A robotic thumb's first segment is a housing in two halves that meet at x 0; this is the half at −x, 400 a year. Origin on the base pivot, z along the thumb, +y its back. A 9 mm wide bracket turns there on a 3 mm axle. At z 43 the next segment, 17 mm wide, turns on a 4 mm axle in a 5.5 mm bush 2 mm long; its link's 2 mm pin sits at y 7.5, z 47.6. Between them lies a drive case 12.4 mm wide, centred at x −1.35 and tilted 2.3°, with a 10 mm motor behind it. A 2 mm dowel at y −10.2, z 12.5 puts 145 N of its thrust on this half. Leads leave at y −6.2, z 2. A soft pad covers the front from z 8.6 to 35.5, and its flanks reach in to x −8.4. The other half has an M2 thread at y 7, z 0.3, and a hole for an M1.6 screw at y 13.05, z 27.

The drive can't be pushed in past both joints, so it is laid in from the seam. That also suits milling: the drive's pockets and the lead channel open toward x 0, and the largest of them have corners a 3 mm cutter can reach. The material is 6061-T6, anodised.

The outside swells to 13 mm from the middle, to close round case and motor. At the base a cheek 2.9 mm thick holds the 3 mm axle beside the bracket. At the far joint a round disc, 3.4 mm thick, holds the bush, with a recess for the axle's cap.

The dowel is the tight place. Between the case's pocket and the pad's flank only 0.8 mm of wall is left, less 0.2 mm of lead-in: 145/(2 × 0.6) = 121 MPa of bearing pressure, which 6061-T6 stands.

A 3.2 mm wide channel takes the leads past the drive to their exit. One screw is sunk in this half near the base, and the other is tapped into its back.

The part in build123d (millimetres):

```python
"""Thumb inner half."""

from functools import cache
from math import acos, atan2, cos, degrees, dist, radians, sin, tan
from typing import NamedTuple
from build123d import *

PIN = 2
PLAY = 0.03
GLUE = 0.05
GAP = 0.1
CORNER = 2.1  # upright inside corners, for a 4 mm cutter
TRUNNION_BUSH = (5.5, 2)
CASE_W = 12.4
CASE_Z = -39.1
NUT_W = 8.4
SCREW_Y = -3
MOTOR_Z = -46
GEAR_Z = -50.5
CAP_D = 6.5
AXLE_D = 3
FINGER_W = 15
EYE_R = 1.9
ROOT_W = 9
METACARPAL = [(-4.8, 7, -2, 7, 2.6), (-3, 9.3, -6, 9.5, 3), (1, 11, -11, 11.5, 3.3), (8, 12.4, -15, 13, 3.4), (17, 13, -16, 14, 3.4), (27, 12.8, -15.5, 14.5, 3.4),
              (36, 12, -13.5, 14.5, 3.5), (43, 11.2, -11, 14.2, 3.8), (50, 10.6, -8, 13, 4)]
THUMB_PAD = [(-20, 8.6), (-4, 8.6, 4), (-3, 27, 12), (-10, 35.5, 3), (-20, 35.5)]
THUMB_PAD_SEAT = (-13.5, -12.4)
THUMB_PAD_FLANK = 8.4
THUMB_PIVOT = (0, 43)
THUMB_W = 17
DISC_R = 7.8
DISC_X = 12
THUMB_CRANK = (3.9, -3.6)
THUMB_ANCHOR = (7.5, 4.6)
LANE = 6.5
STUD_BOSS_R = 3.3
FORK_WAY, FORK_WAY_D = (-6.2, 2), 3.2  # where the leads leave the first segment
HALF_SCREW, BACK_SCREW, DISC_DOT = (7, 0.3), (13.05, 27), (4.6, -3.2)
BEND_AT, BEND_TILT, BEND_TOP, BEND_DOWEL = (-1.35, 0.7, 54.3), 2.3, -19, (-9.2, -42.2)  # the screw drive's origin and its tilt in degrees; then, in its own tilted frame, its case's top (z) and its dowel (y, z)
BEND_CASE_Y = (-11.5, 4)
MOTOR_D = 10
MOTOR_L = 36.5
SPUR_M = 0.4
SPUR_Z = 25
SPUR_APART = SPUR_M * SPUR_Z
ADD, CUT, KEEP = Mode.ADD, Mode.SUBTRACT, Mode.INTERSECT
X = Vector(1, 0, 0)
PITCH = {1.6: 0.35, 2: 0.4, 2.5: 0.45, 3: 0.5, 4: 0.7, 8: 1}


def turned(p, angle):
    a = radians(angle)
    return p[0] * cos(a) - p[1] * sin(a), p[0] * sin(a) + p[1] * cos(a)


def plus(p, q, times=1):
    return p[0] + times * q[0], p[1] + times * q[1]


def outline(*corners):
    """A polygon; a third number rounds that corner."""
    points = [c[:2] for c in corners]
    clockwise = sum(a[0] * b[1] - a[1] * b[0] for a, b in zip(points, points[1:] + points[:1])) < 0
    with BuildSketch() as shape:
        Polygon(*(points[::-1] if clockwise else points), align=None)
        for u, v, radius in (c for c in corners if len(c) == 3):
            fillet(shape.vertices().sort_by_distance((u, v, 0))[0], radius)
    return shape.sketch


def oblong(u0, v0, u1, v1, radius=0):
    with BuildSketch() as shape:
        with Locations(((u0 + u1) / 2, (v0 + v1) / 2)):
            RectangleRounded(abs(u1 - u0), abs(v1 - v0), radius) if radius else Rectangle(abs(u1 - u0), abs(v1 - v0))
    return shape.sketch


def strap(*eyes):
    """Circles (u, v, radius), each joined to the next by its tangents."""
    with BuildSketch() as shape:
        for u, v, radius in eyes:
            with Locations((u, v)):
                Circle(radius)
        for a, b in zip(eyes, eyes[1:]):
            way, off = degrees(atan2(b[1] - a[1], b[0] - a[0])), degrees(acos((a[2] - b[2]) / dist(a[:2], b[:2])))
            add(outline(*(plus(e, turned((e[2], 0), way + s * off)) for e, s in ((a, -1), (b, -1), (b, 1), (a, 1)))))
    return shape.sketch


def along_x(sketch, x0, x1, mode=ADD):
    """Extrudes a (y, z) sketch."""
    extrude(Plane.YZ.offset(min(x0, x1)) * sketch, abs(x1 - x0), dir=X, mode=mode)


def both_sides(sketch, x0, x1, mode=ADD):
    for side in (1, -1):
        along_x(sketch, side * x0, side * x1, mode)


def lathe(*corners, mode=ADD, at=Location()):
    """Revolves an (r, z) outline about the z of the frame at."""
    return revolve(at * (Plane.XZ * outline(*corners)), at.z_axis, mode=mode)


class Bore(NamedTuple):
    """A hole from its mouth: drill, ream, tap, flat for a flat floor, or bore for a bearing's seat."""
    kind: str
    d: float
    at: tuple
    way: Vector
    depth: float
    blind: bool = False
    sink: float = 0  # diameter of a 90 degree countersink or lead-in

    @property
    def pilot(self):
        return self.d - PITCH[self.d] if self.kind == "tap" else round(self.d - 0.1, 1) if self.kind == "ream" else round(self.d) - 0.5 if self.kind == "bore" else self.d

    @property
    def drilled(self):
        return self.depth + self.blind * (2 * PITCH[self.d] if self.kind == "tap" else 0.6 if self.kind == "ream" else 0)


def drill(bores):
    holes = []
    for b in bores:
        r, point = b.d / 2, b.pilot / 2 * tan(radians(20))
        over = 1.2 if b.kind == "drill" else 0.1
        mouth = [(0, -over), (b.sink / 2 + over, -over), (r, b.sink / 2 - r)] if b.sink else [(0, 0), (r, 0)]
        floor = [(r, b.depth), (0, b.depth)]
        if b.blind and b.kind == "tap":
            floor = [(r, b.depth), (b.pilot / 2, b.depth), (b.pilot / 2, b.drilled), (0, b.drilled + point)]
        elif b.blind:
            floor = [(r, b.drilled), (0, b.drilled + point)]
        holes.append(lathe(*mouth, *floor, mode=Mode.PRIVATE, at=Plane(b.at, z_dir=b.way).location))
    add(holes, mode=CUT)


def full(angle, n):
    """The point at this angle of a unit section: n = 2 is a circle, 6 nearly a square."""
    u, v = turned((1, 0), angle)
    k = (abs(u) ** n + abs(v) ** n) ** (-1 / n)
    return k * u, k * v


def ring_through(points):
    return Wire([Edge.make_spline([Vector(p) for p in points], periodic=True, parameters=list(range(len(points) + 1)))])


@cache
def limb(rows, inset=0):
    """A smooth body along z through rows of z, half width, front, back and fullness."""
    return Solid.make_loft([limb_section(*row, inset) for row in rows])


def limb_section(z, half, front, back, n, inset):
    spots = [full(90 + 15 * k, n) for k in range(24)]
    return ring_through([((half - inset) * u, (front + back) / 2 + ((back - front) / 2 - inset) * v, z) for u, v in spots])


MOTOR_Y = SCREW_Y + SPUR_APART
BEND_DRIVE = Pos(BEND_AT) * Rot(-BEND_TILT, 0, 0)  # in the first segment


def spot(at, *p):
    return tuple((at * Pos(*p)).position)


@cache
def thumb_pad_room():
    low, high = THUMB_PAD[0], THUMB_PAD[-1]
    with BuildPart() as room:
        along_x(outline(low, (THUMB_PAD_SEAT[0], low[1], 1.55), (THUMB_PAD_SEAT[1], high[1], 1.55), high), -20, 20)
        both_sides(outline(*THUMB_PAD), THUMB_PAD_FLANK, 20)
    return room.part


THUMB_FORK = THUMB_W / 2 + GAP
THUMB_AXLE = THUMB_FORK + TRUNNION_BUSH[1]
HALF_SEAT, BACK_SEAT = 4, 4.8
DOWEL_SPOT = spot(BEND_DRIVE, 0, *BEND_DOWEL)[1:]
DOWEL_LUG_X = LANE - 2 * GAP  # the outer half holds the drive's dowel in a lug, which ends under the root link


def half_bores(side):
    way, anchor = side * X, plus(THUMB_PIVOT, THUMB_ANCHOR)
    bores = [Bore("ream", AXLE_D, (side * (ROOT_W / 2 + GAP), 0, 0), way, 7.5), Bore("flat", CAP_D + 0.3, (side * DISC_X, 0, 0), -way, DISC_X - FINGER_W / 2),
             Bore("ream", TRUNNION_BUSH[0], (side * THUMB_FORK, *THUMB_PIVOT), way, DISC_X - THUMB_FORK), Bore("flat", CAP_D + 0.3, (side * DISC_X, *THUMB_PIVOT), -way, DISC_X - THUMB_AXLE),
             Bore("ream", PIN, (side * THUMB_FORK, *anchor), way, 2.4)]
    flank, mouth = CASE_W / 2 + GLUE + side * BEND_AT[0], DOWEL_LUG_X if side > 0 else THUMB_PAD_FLANK
    bores += [Bore("ream", PIN, (side * mouth, *DOWEL_SPOT), -way, mouth - flank, sink=PIN + 0.4),
              Bore("drill", 1.2, (side * DISC_X, *plus(THUMB_PIVOT, DISC_DOT)), -way, 0.8, blind=True)]
    if side > 0:
        return [*bores, Bore("tap", 2, (0, *HALF_SCREW), X, 4.7, blind=True), Bore("drill", 1.6, (0, *HALF_SCREW), X, 11),
                Bore("drill", 1.7, (0, *BACK_SCREW), X, BACK_SEAT), Bore("flat", 2.7, (13, *BACK_SCREW), -X, 13 - BACK_SEAT)]
    return [*bores, Bore("tap", 1.6, (0, *BACK_SCREW), -X, 3.9, blind=True), Bore("drill", 2.2, (0, *HALF_SCREW), -X, HALF_SEAT), Bore("flat", 4.1, (-13, *HALF_SCREW), X, 13 - HALF_SEAT)]


side = -1

z = THUMB_PIVOT[1]
drive = Pos(*BEND_AT[1:]) * Rot(0, 0, -BEND_TILT)
beside = lambda x: BEND_AT[0] + side * x
(front, back), r, wheel = BEND_CASE_Y, MOTOR_D / 2 + GAP, SPUR_M * (SPUR_Z / 2 + 1) + 0.3
with BuildPart() as half:
    add(limb(tuple(METACARPAL)))
    along_x(outline((-20, 12), (-4, -4.5), (-4, -6), (20, -6), (20, z + 4), (11, z + 7.2, 3), (5.6, z + 6.8, 1.5), (0, z), (-8, z - 4.6), (-20, z - 6)), side * GAP / 2, side * 20, KEEP)
    lathe((0, THUMB_FORK), (DISC_R, THUMB_FORK), (DISC_R, DISC_X, 0.8), (0, DISC_X), at=Pos(0, *THUMB_PIVOT) * Rot(0, 90 * side, 0))
    add(thumb_pad_room(), mode=CUT)
    along_x(drive * oblong(front - PLAY, MOTOR_Z + 0.4, back + PLAY, BEND_TOP + 1.6, 1.55), 0, beside(CASE_W / 2 + GLUE), CUT)  # case of the drive
    along_x(drive * oblong(SCREW_Y - wheel - 0.3, GEAR_Z - 0.4, back + PLAY, CASE_Z, 1.55), 0, beside(CASE_W / 2 + GLUE), CUT)  # its screw's gear
    along_x(drive * oblong(front + 1, BEND_TOP - 3, back, BEND_TOP + 8), 0, beside(NUT_W / 2 + 0.2), CUT)  # its link
    along_x(drive * oblong(0, GEAR_Z, MOTOR_Y + r, MOTOR_Z + MOTOR_L + 2.4, 1.55), 0, beside(r + GAP), CUT)  # motor
    for high, deep in ((wheel, 3.3), (4.6, wheel)):  # its gear
        along_x(drive * oblong(0, GEAR_Z - 0.4, MOTOR_Y + high, MOTOR_Z, 1.05), 0, beside(deep), CUT)
    if side < 0:  # way of the leads
        along_x(strap(*((*p, FORK_WAY_D / 2) for p in (FORK_WAY, (0.5, 10), (0.5, 34)))) + strap((0.5, 10, 1.6), (8.8, 19, 1.6)), 0, -9.6, CUT)
    along_x(strap((0, 0, 4)) + outline((0, 0), (4, -1.5), (4, -9), (-20, -9), (-20, 8), (-4, 8, CORNER)), 0, side * (ROOT_W / 2 + GAP), CUT)  # fork over the root
    along_x(strap((0, z, 7.7)) + outline((-20, z - 4.6), (0, z - 4.6), (9.8, z + 2.5, CORNER), (10.6, z + 12), (-20, z + 12)), 0, side * THUMB_FORK, CUT)  # fork over the next segment
    if side > 0:  # lane of the root link
        lane = outline((-16, -1), (-7.7, -1), (-6.1, 7), (7, z - 2), (0, z - 2), (-13.2, 7))
        with BuildSketch(mode=Mode.PRIVATE) as round_lug:
            add(lane)
            with Locations(Location(DOWEL_SPOT, 180)):
                Circle(EYE_R, mode=CUT)
            fillet(round_lug.vertices().sort_by_distance((*DOWEL_SPOT, 0))[:2], 1.05)
        along_x(round_lug.sketch, 0, DOWEL_LUG_X, CUT)
        along_x(lane + strap((*DOWEL_SPOT, CORNER)), DOWEL_LUG_X, THUMB_FORK, CUT)  # and the way to the lug from outside
        along_x(strap(*((*plus(THUMB_PIVOT, turned(THUMB_CRANK, a)), STUD_BOSS_R + 0.3) for a in (-12, 8, 28, 48))), 0, THUMB_FORK, CUT)
        along_x(oblong(-6, 9, 9, 33, 3), 0, 9.6, CUT)  # lightens
    drill(half_bores(side))

result = half.part
```
